- Pressure hull section for navigation gear: 533.4 outside, 360 between joint faces, 3.0 MPa of sea water. Six yearly.
- Datum: aft face and axis; angles from the crown to starboard.
- Aft: receives a 467.7 spigot, 28 long, with two O-rings. Forward: enters a 468 socket, with two 5.33 O-rings. Both: ten M10 bolts on radius 250 from 18°, 8 mm dowel at 180°. The aft ones run in M14 × 1.5 inserts, 16 long. A 53 × 4 band covers the forward bolts, held by four M5 at ±5° and ±175°, 27 behind the face.
- Inside: rack plate at 42, eight M6 on radius 228 from 22.5°. The rack's forward end bears on four skids in the forward ring's 444 bore, from 304 to 336. Leak probe, 9 × 22, glued to a pad on the keel at 272, radius 243.
- Crown, 76: mast foot 119.6, M6 at ±36 × ±30, over an M16 connector.
- Keel, 170: Doppler log, case 113.9, flange 150, six M5 on radius 66. Flush window over it, 62 to 276, ±55°, 5 thick, four M5.
- At 85: M16 plugs at 75° and 92°; depth sensor at −79°, two M6 70 apart; M6 earth screws at ±106°.

So many ports in one short shell decide for a sand casting in A356: the bosses come with it, and seats, fits, bolt pockets and threads are milled.

The plain wall is 10 mm, for 3.0 × 266.7 / 10 = 80 MPa. The end rings thicken inward to a 444 bore, which leaves room for bolts, O-ring grooves and the rack's screws.

The log's hole is the worst cut. A boss 180 across reaches in to radius 190 and carries the hoop load round it. The bore is 114.2, so it has 0.28 of play on the case; I expect the sea to close it by about 0.24, which must be tested. A channel across the window's recess lets the air out of the log's well.

Behind the window the wall is backed to radius 246, since the recess takes 5 mm away. The plugs, sensor and mast get flat seats on bosses that reach in to 224, deep enough for their threads. The forward bolts sit in round-floored pockets behind a 14 mm flange.

The model, in build123d:

```python
"""Navigation hull."""

import math
from build123d import *

R = 266.7
WALL = 10
JOINTS = (1330, 1690, 2720, 3280, 3410)  # stations of the five screwed joints
NAV_L, ENERGY_L, SONAR_L, BULKHEAD_L = (b - a for a, b in zip(JOINTS, JOINTS[1:]))
RING_BORE_R, SPIGOT_R, SPIGOT_L, SPIGOT_PLAY = 222, 234, 28, 0.15  # the rings that a rack passes are bored
SEAL_GROOVES, SEAL_GROOVE_W, SEAL_GROOVE_R = (6, 16), 6.3, 229.6  # a cord of 5.33, stretched 2%, is squeezed 17% and fills 80%
LEAD_IN, LEAD_IN_ANGLE = 4, 30  # at a socket's mouth
FLARE = LEAD_IN * math.tan(math.radians(LEAD_IN_ANGLE))
SOCKET_L = 42
RING_L = 62
RING_TAPER = 20
BOLTS = 10
BOLT_R = 250
BOLT_FLANGE = 14
BOLT_THREAD = 20
INSERT_D = 14
BOLT_ANGLES = [(k + 0.5) * 360 / BOLTS for k in range(BOLTS)]
POCKET_L, POCKET_CUTTER_R, POCKET_CENTRE_R = 40, 45, 277  # the pockets have round floors
BAND_T = 4
BAND_SEAT = BOLT_FLANGE + POCKET_L
BAND_SCREW_Y, BAND_SCREW_ANGLE = -BAND_SEAT / 2, 85  # from the joint's face, and from the middle of a half
BAND_ANGLES = (90, -90)
BAND_SCREW_ANGLES = [middle + side * BAND_SCREW_ANGLE for middle in BAND_ANGLES for side in (-1, 1)]
DOWEL_ANGLE, DOWEL_DEPTH, DOWEL_HOLE = 180, 10, 8.3
RACK_SCREW_R, RACK_ANGLES = 228, [22.5 + 45 * k for k in range(8)]
PORT_Y, WELL_D, WELL_FLOOR, BOSS_R, WELL_BOSS_D = 85, 56, 244, 224, 100
PORT_ANGLES = (75, 92)  # arming plug and data socket
DEPTH_ANGLE, DEPTH_FLOOR, DEPTH_D, DEPTH_EARS = -79, 250, 50, 35
EARTH_ANGLES, EARTH_SEAT = (106, -106), 260
LOG_Y, LOG_SEAT, LOG_D, LOG_FLANGE_D, LOG_SCREW_R = 170, 238, 114, 150, 66
LOG_BORE = LOG_D + 0.2  # it stays clear of the log's case when the sea squeezes the hull
LOG_BOSS_R = 190  # the boss carries the hull's hoop thrust round the log's well
WINDOW_Y, WINDOW_ANGLE, WINDOW_T, WINDOW_CORNER = (62, 276), 55, 5, 25
WINDOW_SCREWS = [(y, 180 + a) for y in (84, 254) for a in (-48, 48)]
WINDOW_PAD_R, WINDOW_BOSS_R = 246, 240  # behind the window's recess and its screws
MAST_Y = 76
MAST_SEAT = 252
MAST_FOOT_D = 120
MAST_SCREWS = [(x, y) for x in (-36, 36) for y in (-30, 30)]
MAST_SEAL = (22, 4, 2.3)
MAST_PORT_D, MAST_PORT_SEAT = 30, 238  # a penetrator shuts the hull under the mast
NAV_PROBE_R = 243
NAV_PROBE_Y = 272
PITCH = {3: 0.5, 4: 0.7, 5: 0.8, 6: 1, 8: 1.25, 10: 1.5, 12: 1.5, 14: 1.5, 16: 1.5, 20: 1.5, 24: 1.5, 32: 1.5}  # fine from M12 on
UP, DOWN = (Align.CENTER, Align.CENTER, Align.MIN), (Align.CENTER, Align.CENTER, Align.MAX)


def radial(y, angle, r, x=0):
    """On the hull, with z pointing outward."""
    return Rot(0, angle, 0) * Pos(x, y, r)


def axial(y, way=1, angle=0, r=0):
    """With z pointing forward (1) or aft (-1)."""
    return Rot(0, angle, 0) * Pos(0, y, r) * Rot(-90 * way, 0, 0)


def polar(z, r, count, first=0, way=1):
    """Round the z axis, with z pointing up (1) or down (-1)."""
    return [Rot(0, 0, first + k * 360 / count) * Pos(r, 0, z) * Rot(90 - 90 * way, 0, 0) for k in range(count)]


def half_section(points, axis=Axis.Y):
    """A face to revolve, from points (along the axis, radius); a third number chamfers that corner."""
    corners = []
    for before, point, after in zip(points[-1:] + points[:-1], points, points[1:] + points[:1]):
        here = Vector(point[:2])
        corners += [here + (Vector(p[:2]) - here).normalized() * point[2] for p in (before, after)] if len(point) > 2 else [here]
    return Face(Wire.make_polygon([(c.Y, c.X, 0) if axis == Axis.Y else (c.Y, 0, c.X) for c in corners]))


def groove(start, width, r, root):
    return [(start, r), (start, root), (start + width, root), (start + width, r)]


def drill(places, *steps):
    """A hole down from each place, in steps of (diameter, depth)."""
    with Locations(*places):
        for d, depth in steps:
            Cylinder(d / 2, depth, align=DOWN, mode=Mode.SUBTRACT)


def tap(places, d, depth, pitch=None):
    """A blind thread, drilled three pitches deeper."""
    pitch = pitch or PITCH[d]
    drill(places, (d, depth), (d - pitch, depth + 3 * pitch))


def lead_in(place, d):
    """At a bore's mouth, for an O-ring or a skid."""
    with Locations(place):
        Cone(d / 2 - 1, d / 2 + 1, 2, align=DOWN, mode=Mode.SUBTRACT)


def well(y, angle, d, floor):
    drill([radial(y, angle, R + 1)], (d, R + 1 - floor))


def boss(y, angle, d, inner=BOSS_R):
    """A boss on the inside of a cast shell; the foundry's fillet at its root is left out."""
    with BuildPart(mode=Mode.PRIVATE) as stub:
        with Locations(radial(y, angle, inner)):
            Cylinder(d / 2, R - inner, align=UP)
        with Locations(axial(SOCKET_L + 2)):
            Cylinder(R - 8, y + d, align=UP, mode=Mode.INTERSECT)
    add(stub.part)


def panel(span, half_angle, outer, inner, corner=0):
    """A part of a cylinder, about the top, with radial edges."""
    with BuildPart(mode=Mode.PRIVATE) as part:
        revolve(half_section([(span[0], inner), (span[0], outer), (span[1], outer), (span[1], inner)]).rotate(Axis.Y, -90 - half_angle), Axis.Y, 2 * half_angle)
        if corner:
            fillet([e for e in part.edges().filter_by(GeomType.LINE) if abs(e.length - (outer - inner)) < 0.01], corner)
    return part.part


def recess(span, half_angle, depth, corner):
    """A panel's cast recess, with 1 mm round the panel."""
    return panel((span[0] - 1, span[1] + 1), half_angle + 0.25, R + 2, R - depth, corner)


def socket_outline(end=RING_L, depth=SOCKET_L):
    return [(0, R), (0, SPIGOT_R + FLARE), (LEAD_IN, SPIGOT_R), (depth, SPIGOT_R), (depth, RING_BORE_R), (end, RING_BORE_R)]


def spigot_outline(y):
    r = SPIGOT_R - SPIGOT_PLAY
    grooves = [p for at in SEAL_GROOVES for p in groove(y + at, SEAL_GROOVE_W, r, SEAL_GROOVE_R)]
    return [(y + SPIGOT_L, RING_BORE_R), (y + SPIGOT_L, r, 1.5), *grooves[::-1], (y, r), (y, R)]


def socket_ring(wall=WALL):
    return [*socket_outline(), (RING_L + RING_TAPER, R - wall)]


def spigot_ring(y, wall=WALL):
    """Its taper leads a rack's skids into its bore."""
    return [(y - RING_L - RING_TAPER, R - wall), (y - RING_L, RING_BORE_R), *spigot_outline(y)]


def socket_holes(rack=True):
    tap([axial(0, -1, a, BOLT_R) for a in BOLT_ANGLES], INSERT_D, BOLT_THREAD)
    drill([axial(0, -1, DOWEL_ANGLE, BOLT_R)], (DOWEL_HOLE, DOWEL_DEPTH + 2))
    if rack:
        lead_in(axial(SOCKET_L, -1), 2 * RING_BORE_R)
        tap([axial(SOCKET_L, -1, a, RACK_SCREW_R) for a in RACK_ANGLES], 6, 12)


def bolt_pockets(y):
    revolve(half_section(groove(y - BAND_SEAT, BAND_SEAT + 1, R + 1, R - BAND_T)), Axis.Y, mode=Mode.SUBTRACT)
    tap([radial(y + BAND_SCREW_Y, a, R - BAND_T) for a in BAND_SCREW_ANGLES], 5, 10)
    drill([axial(y - BOLT_FLANGE, 1, a, POCKET_CENTRE_R) for a in BOLT_ANGLES], (2 * POCKET_CUTTER_R, POCKET_L))
    drill([axial(y, 1, a, BOLT_R) for a in BOLT_ANGLES], (11, BOLT_FLANGE))
    drill([axial(y, 1, DOWEL_ANGLE, BOLT_R)], (7.98, DOWEL_DEPTH))


def face_groove(place, r, width, depth):
    add(Solid.revolve(half_section([(-depth, r - width / 2), (-depth, r + width / 2), (0, r + width / 2), (0, r - width / 2)], Axis.Z), 360, Axis.Z).moved(place), mode=Mode.SUBTRACT)


def nav_bosses():
    add(panel((WINDOW_Y[0] - 8, WINDOW_Y[1] + 8), WINDOW_ANGLE + 3, R - 8, WINDOW_PAD_R).rotate(Axis.Y, 180))
    for y, angle in WINDOW_SCREWS:
        boss(y, angle, 24, WINDOW_BOSS_R)
    boss(NAV_PROBE_Y, 180, 26, NAV_PROBE_R)
    boss(LOG_Y, 180, LOG_FLANGE_D + 30, LOG_BOSS_R)
    boss(MAST_Y, 0, MAST_FOOT_D + 22)
    boss(PORT_Y, DEPTH_ANGLE, 104)
    for angle in PORT_ANGLES:
        boss(PORT_Y, angle, WELL_BOSS_D)
    for angle in EARTH_ANGLES:
        boss(PORT_Y, angle, 34, 234)


def window_recess():
    channel = recess((LOG_Y - 5, LOG_Y + 5), WINDOW_ANGLE, WINDOW_T + 3, 0)  # lets the air out of the log's well
    add((recess(WINDOW_Y, WINDOW_ANGLE, WINDOW_T, WINDOW_CORNER) + channel).rotate(Axis.Y, 180), mode=Mode.SUBTRACT)


with BuildPart() as hull:
    revolve(half_section([*socket_ring(), *spigot_ring(NAV_L)]), Axis.Y)
    nav_bosses()
    window_recess()
    socket_holes()
    bolt_pockets(NAV_L)
    well(MAST_Y, 0, MAST_FOOT_D, MAST_SEAT)
    well(MAST_Y, 0, MAST_PORT_D, MAST_PORT_SEAT)
    well(MAST_Y, 0, 16, BOSS_R - 4)
    face_groove(radial(MAST_Y, 0, MAST_SEAT), *MAST_SEAL)
    tap([radial(MAST_Y + y, 0, MAST_SEAT, x) for x, y in MAST_SCREWS], 6, 12)
    well(LOG_Y, 180, LOG_FLANGE_D + 2, LOG_SEAT)
    well(LOG_Y, 180, LOG_BORE, LOG_BOSS_R - 4)
    lead_in(radial(LOG_Y, 180, LOG_SEAT), LOG_BORE)
    tap([radial(LOG_Y, 180, 0) * p for p in polar(LOG_SEAT, LOG_SCREW_R, 6)], 5, 11)
    tap([radial(y, a, R - WINDOW_T) for y, a in WINDOW_SCREWS], 5, 9)
    for angle in PORT_ANGLES:
        well(PORT_Y, angle, WELL_D, WELL_FLOOR)
        well(PORT_Y, angle, 16, BOSS_R - 4)
    with BuildSketch(Plane(radial(PORT_Y, DEPTH_ANGLE, DEPTH_FLOOR))):
        Circle(DEPTH_D / 2 + 1)
        SlotCenterToCenter(2 * DEPTH_EARS, 20, rotation=90)
    extrude(amount=R - DEPTH_FLOOR + 1, mode=Mode.SUBTRACT)
    well(PORT_Y, DEPTH_ANGLE, 20, BOSS_R - 4)
    tap([radial(PORT_Y + y, DEPTH_ANGLE, DEPTH_FLOOR) for y in (-DEPTH_EARS, DEPTH_EARS)], 6, 12)
    for angle in EARTH_ANGLES:
        well(PORT_Y, angle, 14, EARTH_SEAT)
        tap([radial(PORT_Y, angle, EARTH_SEAT)], 6, 12)

result = hull.part
```
